Everything in a small turbomolecular pump stands on, hangs in or bolts to its base. Sizes in mm; heights from the underside, angles from the outlet.
1. Below: plate with 89.9 spigot, 6 high; eight M6 on a 120 circle from 22.5°.
2. Centre: column flange, 109.95 across, seated at 48; six M5 on a 100 circle from 0°. Leads hang below it round a 74 skirt.
3. Above: ring of bore 137.5 seated at 60, centred by a 144 lip, 2 deep.
4. Around: casing, bore 149, foot at 52.5, not touching; eight M5 on a 168 circle from 22.5°.
5. Sides, at height 26, 82 from the axis, spigots 4 long: outlet 27.8, M4 on a 34 square; purge (90°) 13.8, M4 on 27, and an M4 earth screw level with the port, 26 from its axis on the side away from the outlet; connector (−90°) 27.8, M3 on 29.4.
6. Exhaust gathers on top and leaves only by the outlet.
7. Vacuum-tight; nitrogen, argon and hydrogen; under 3 kg; 1,000 yearly.

The mass limit picks the metal. The part holds about 0.9 L: 2.4 kg in aluminium, 7 kg in stainless. It is 6061-T6, turned from 185 mm stock, then milled and drilled, and nickel-plated: the coat hardens the seal faces against scratches and still conducts under the earth screw.

The casing's foot must not touch, so that joint cannot seal on a face. A groove in the 148.9 mm spigot, 145.2 mm at its floor, takes a 2.5 mm O-ring that seals on the casing's bore. The plate and the ports come to a metal stop, so their O-rings lie in open recesses, squeezed by 24%.

A slot 30 × 12 mm, sunk 27 mm from the top face, catches the exhaust. The 28 mm outlet bore runs into it and stops 55 mm from the axis, which leaves 10 mm of metal to the 90 mm centre bore. The column's M5 hole at 0° stands in that metal, with 2.5 mm left on either side of its thread, so the outlet bore must not go deeper. The purge and connector bores do break into the centre. Three flats, milled over the full height, seat the side flanges.

The part in CadQuery (millimetres):

```python
"""Base. Its underside lies at z = 0; the heights named below count from the pump's floor, 11 lower."""

import cadquery as cq
from math import cos, radians, sin, tan

BASE_D = 180
PLATE_TOP = 11
BASE_TOP = 63
FOOT_TOP = 71
FLAT, PORT_Z = 82, 37
CONNECTOR_AT, OUTLET_AT = -90, 0
PURGE_AT, EARTH_OFFSET = 90, 26
SHELL_HOLES = 29.4
OUTLET_PORT, OUTLET_HOLES = 28, 34  # bore and square of screws for the KF25 stub
PURGE_PORT, PURGE_HOLES = 14, 27  # the same for the KF10 stub
PORTS = [(CONNECTOR_AT, 28, SHELL_HOLES, 3), (OUTLET_AT, OUTLET_PORT, OUTLET_HOLES, 4),
         (PURGE_AT, PURGE_PORT, PURGE_HOLES, 4)]  # way, bore, square of screws, their thread
# thread, radius, number, start angle
CASING_BOLTS = (5, 84, 8, 22.5)
PLATE_BOLTS = (6, 60, 8, 22.5)
COLUMN_BOLTS = (5, 50, 6, 0)
TAP_DRILL = {3: 2.5, 4: 3.3, 5: 4.2, 6: 5}
TAPPED = {3: 6, 4: 10, 5: 13, 6: 13.5}  # depth of blind threads
BASE_BORE = 90
CASING_BORE = 149
PLAY = 0.1
CORD, PORT_CORD, SQUEEZED, SEAL_WIDTH = 2.5, 2, 0.76, 1.35  # a recess's depth and width, in cords
WELL_X, WELL_L, WELL_W, WELL_FLOOR = 62, 30, 12, 36
GLAND_D = CASING_BORE - 2 * SQUEEZED * CORD
GLAND_Z = BASE_TOP + 1.2
GLAND_W = SEAL_WIDTH * CORD
SPACER_BORE = 137.5
LIP_D = 144
REBATE = 2.2
FLANGE_D = 110
FLANGE_Z = 59


def polar(r, angle, z=0):
    return r * cos(radians(angle)), r * sin(radians(angle)), z


def facing(angle, r=FLAT, z=PORT_Z):
    """An upright plane that looks away from the pump's axis."""
    return cq.Plane(origin=polar(r, angle, z), xDir=polar(1, angle + 90), normal=polar(1, angle))


def turned(*corners, datum=0):
    """A solid of revolution. A corner is (diameter, height)."""
    points = [(d / 2, z - datum) for d, z in corners]
    return cq.Workplane("XZ").polyline(points).close().revolve(360, (0, 0, 0), (0, 1, 0))


def tapped(m):
    """A blind thread with the tap drill's hole under it."""
    depth, core = TAPPED[m], TAP_DRILL[m]
    floor = depth + m / 2
    return turned((0, 0), (0, -floor - core / 2 * tan(radians(20))), (core, -floor), (core, -depth), (m, -depth), (m, 0))


def port_depth(way):
    """The outlet ends in the exhaust well; the other ports open into the base's bore."""
    return FLAT - (WELL_X - WELL_W / 2 - 1 if way == OUTLET_AT else BASE_BORE / 2 - 4)


seal_d, seal_z, step = BASE_BORE + 2 * SEAL_WIDTH * CORD, PLATE_TOP + SQUEEZED * CORD, FOOT_TOP - REBATE
top, axis_z, threads = BASE_TOP - PLATE_TOP, PORT_Z - PLATE_TOP, {m: tapped(m) for m in TAPPED}
spigot, lip = CASING_BORE - PLAY, LIP_D - PLAY
edge, ease = 0.5, 0.3  # chamfers

base = turned(
    (seal_d, PLATE_TOP), (BASE_D - 2 * edge, PLATE_TOP), (BASE_D, PLATE_TOP + edge),
    (BASE_D, BASE_TOP - edge), (BASE_D - 2 * edge, BASE_TOP),
    (spigot, BASE_TOP), (spigot, GLAND_Z), (GLAND_D, GLAND_Z), (GLAND_D, GLAND_Z + GLAND_W),
    (spigot, GLAND_Z + GLAND_W), (spigot, step - ease), (spigot - 2 * ease, step), (lip, step),
    (lip, FOOT_TOP - ease), (lip - 2 * ease, FOOT_TOP), (SPACER_BORE, FOOT_TOP), (SPACER_BORE, BASE_TOP),
    (FLANGE_D, BASE_TOP), (FLANGE_D, FLANGE_Z), (BASE_BORE, FLANGE_Z),
    (BASE_BORE, seal_z + ease), (BASE_BORE + 2 * ease, seal_z), (seal_d, seal_z),
    datum=PLATE_TOP)

# exhaust well
base = base.cut(
    cq.Workplane("XY", origin=(WELL_X, 0, top)).slot2D(WELL_L, WELL_W, 90).extrude(WELL_FLOOR - BASE_TOP))

for way, bore, square, m in PORTS:
    face = cq.Workplane(facing(way, z=axis_z))
    base = (
        base.cut(face.rect(BASE_D, BASE_D).extrude(BASE_D / 2 - FLAT + 1))
        .cut(face.circle(bore / 2).extrude(-port_depth(way)))
        .cut(face.circle(bore / 2 + SEAL_WIDTH * PORT_CORD).extrude(-SQUEEZED * PORT_CORD))
        .cut(face.rarray(square, square, 2, 2).eachpoint(threads[m], True))
    )
    if way == PURGE_AT:
        base = base.cut(face.pushPoints([(EARTH_OFFSET, 0)]).eachpoint(threads[m], True))

for bolts, z, tilt in (CASING_BOLTS, top, 0), (COLUMN_BOLTS, FLANGE_Z - PLATE_TOP, 0), (PLATE_BOLTS, 0, 180):
    m, r, n, start = bolts
    thread = threads[m].rotate((0, 0, 0), (1, 0, 0), tilt)
    base = base.cut(
        cq.Workplane("XY", origin=(0, 0, z)).polarArray(r, start, 360, n).eachpoint(thread, True))

result = base
```
